On top of a truck's boom column, a 400 mm square steel tube with a 12 mm wall, sits a bought slewing drive that needs a flat seat. Taken from the column's axis, the drive's underside has a locating recess 400.2 mm across and 3 mm deep, and twelve M20 holes, 30 mm deep, on a 600 mm circle, the first opposite the middle of a column face; a rotary union 120 mm across hangs through the centre with hoses around it. The boom tilts the drive with up to 104 kNm, and 120 of these seats are needed a year.

The worst bolt pulls 4 x 104/(12 x 0.6) = 58 kN, 100 mm outside the column's wall. On a strip as wide as the bolt pitch, 155 mm, a 38 mm plate bears about 155 MPa, which suits S355.

Welding to the column warps any plate, so the seat is machined afterwards. I flame cut a 660 mm disc from 40 mm plate, weld it on, and face 2 mm off everywhere except a 400 mm circle in the middle. What stays is a pilot 2 mm high that centres the drive in its recess and doesn't touch its bottom.

Twelve 22 mm holes take the bolts from below. The nearest lie 60 mm outside the column's wall, clear of the weld. The 200 mm centre hole leaves 40 mm round the union for hoses. Four 6.6 mm holes inside the pilot are for clamping.

CAD program (CadQuery, mm):

```python
"""Pedestal flange."""

from math import cos, radians, sin
import cadquery as cq


def polar(radius, angle):
    return radius * cos(radians(angle)), radius * sin(radians(angle))


CLEAR = {6: 6.6, 8: 9, 10: 11, 12: 13.5, 16: 17.5, 20: 22}
FLANGE_T = 38
FLANGE_D = 660
DRIVE_BOLTS = 300
UNION_HOLE = 200
DRIVE_ANGLES = range(0, 360, 30)
PILOT_D, FACING, CLAMP_HOLES = 400, 2, [polar(150, a) for a in range(0, 360, 90)]  # the seat is faced after welding, round a pilot

bolts = [polar(DRIVE_BOLTS, a) for a in DRIVE_ANGLES]

pilot = cq.Workplane("XY").circle(PILOT_D / 2).extrude(FLANGE_T + FACING)

result = (
    cq.Workplane("XY")
    .circle(FLANGE_D / 2)
    .extrude(FLANGE_T)
    .union(pilot)
    .faces(">Z")
    .workplane(origin=(0, 0, 0))
    .hole(UNION_HOLE)
    .pushPoints(bolts)
    .hole(CLEAR[20])
    .pushPoints(CLAMP_HOLES)
    .hole(CLEAR[6])
)
```
